A belt drive's case slides on a fixed flange to tension its belt. One part should close the case's end and also pull the case along. On the case's end face, x runs across from the middle and y up from the sliding face.

- Case end: 120 wide, from y = 0 to 66, open inside. M4 threads at (±55.5, 43) and (0, 7).
- Flange: 13 mm thick, below y = 0. Its edge lies 5 mm behind the case's end, with M5 threads at (±12, −6.5).
- Pulling this part toward the flange tensions the belt; the case moves 3 mm either way.
- Pull while tensioning: 700 N. Afterwards other screws hold the case.
- Keep dust out and fingers away from the belt.
- One per gantry, 200 a year.

A flat sheet can do both jobs if it reaches past the case. The lid is 120 mm wide and 79 high: 66 mm cover the opening, and a 13 mm apron hangs in front of the flange's edge. Two M5 screws through the apron draw it toward the flange, and the case with it. The 5 mm gap leaves room for the 3 mm of movement.

The apron bends over the case's edge with a lever of 6.5 mm. That is 700 × 6.5 = 4,550 Nmm; spread over about 43 mm of the 3.04 mm sheet, it gives some 70 MPa, which 5052-H32 bears well.

Everything lies in one plane, so the lid is laser-cut complete with its holes: three of 4.5 mm for the case and two of 5.5 mm for the tensioning screws. It needs no bend, thread or second set-up.

The model, in OpenSCAD:

```openscad
// Tension lid. Two jack screws draw its apron toward the case flange, and the case with it, which tensions the belt.

$fn = 96;

clearance_4 = 4.5;
clearance_5 = 5.5;
sheet = 3.04;

case_height = 120;
case_depth = 66;
lid_screws = [[-55.5, 43], [55.5, 43], [0, 7]];

flange_thickness = 13;
flange_jacks = 12;

apron = flange_thickness;
jack_screws = [for (side = [-1, 1]) [side * flange_jacks, -flange_thickness / 2]];

module drill(spots, d) {
    for (spot = spots)
        translate(spot) circle(d = d);
}

module rounded_box(width, height, radius, centre = [0, 0]) {
    translate(centre)
        offset(r = radius)
            square([width - 2 * radius, height - 2 * radius], center = true);
}

module case_lid_outline(apron = 0) {
    rounded_box(case_height, case_depth + apron, 1, [0, (case_depth - apron) / 2]);
}

linear_extrude(sheet)
    difference() {
        case_lid_outline(apron);
        drill(lid_screws, clearance_4);
        drill(jack_screws, clearance_5);
    }
```
